When a robot's base axis overruns at full speed, one sacrificial piece has to soak up 3,500 J within 35 mm, at no more than about 100 kN, and then be changed on site. It lies in a steel cradle with two walls, each 20 mm thick and 90 mm apart, that have open slots 32 mm wide and 32 mm deep; nothing may stand above the slots. A 19 mm wide steel dog strikes it sideways at mid-span, from either side, and an M6 thread in the middle of one wall is there to keep it from falling out. Plan for 1,500 a year plus spares.

A part that is meant to be ruined should be as plain as possible: a length of round mild steel, sawn from 31.75 mm bar. S235 bends a long way before it cracks, and a round bar works the same from either side.

It is 130 mm long and fills both walls. The 90 mm between them does the bending. At 225 MPa, the standard's minimum for this thickness, the bar yields fully at about 4 × 225 × 5,330 / 80.5 = 60 kN if its ends are free to turn, and the force climbs toward 100 kN as the steel hardens. That averages about 80 kN, which over 35 mm is 2,800 J: 700 J short. The slots, only 0.25 mm wider than the bar, also hold its ends. This adds force that the sum leaves out, at most as much again if they held fast. So no bar goes on a robot until a test has shown 3,500 J within 35 mm at no more than about 100 kN. If it fails, the same bar in S355 is no way out: it starts at 4 × 345 × 5,330 / 80.5 = 91 kN and hardens toward 4 × 470 × 5,330 / 80.5 = 124 kN, even with free ends. The next to test is cold-drawn mild steel with a yield of 370 MPa and a tensile strength of 440 MPa, which hardens less. Turned to 31 mm between the walls, where the 5,330 becomes 4,965, it goes from 91 to 109 kN: 100 kN on average, or 3,500 J. Whatever force the first test shows the slots to add, the bar is turned thinner to take off again. This steel cracks sooner, so its test must also show that it bends the 35 mm in one piece.

The only machining is one hole for the M6 screw, 10 mm from an end. There it lies over the wall and does not weaken the span. Its head is sunk 9 mm, so nothing stands above the slot.

The model, in OpenSCAD:

```openscad
// Stop bar. It lies along z, where z = 0 is the robot's base axis; its top, with the screw's head, faces +x.

$fn = 96;

eps = 0.01;

CLEAR = 6.6;
SINK = 11;
STOP_BAR_D = 31.75;
CRADLE_X = [-286, -156];
CRADLE_WALL = 20;
BAR_SINK = 9;

module screw_hole() {
    // clearance hole, right through
    translate([0, 0, -STOP_BAR_D / 2 - 1])
        cylinder(d = CLEAR, h = STOP_BAR_D + 1);

    // seat of the screw's head
    translate([0, 0, STOP_BAR_D / 2 - BAR_SINK])
        cylinder(d = SINK, h = BAR_SINK + eps);
}

difference() {
    translate([0, 0, CRADLE_X[0]])
        cylinder(d = STOP_BAR_D, h = CRADLE_X[1] - CRADLE_X[0]);

    translate([0, 0, CRADLE_X[0] + CRADLE_WALL / 2])
        rotate([0, 90, 0])
            screw_hole();
}
```
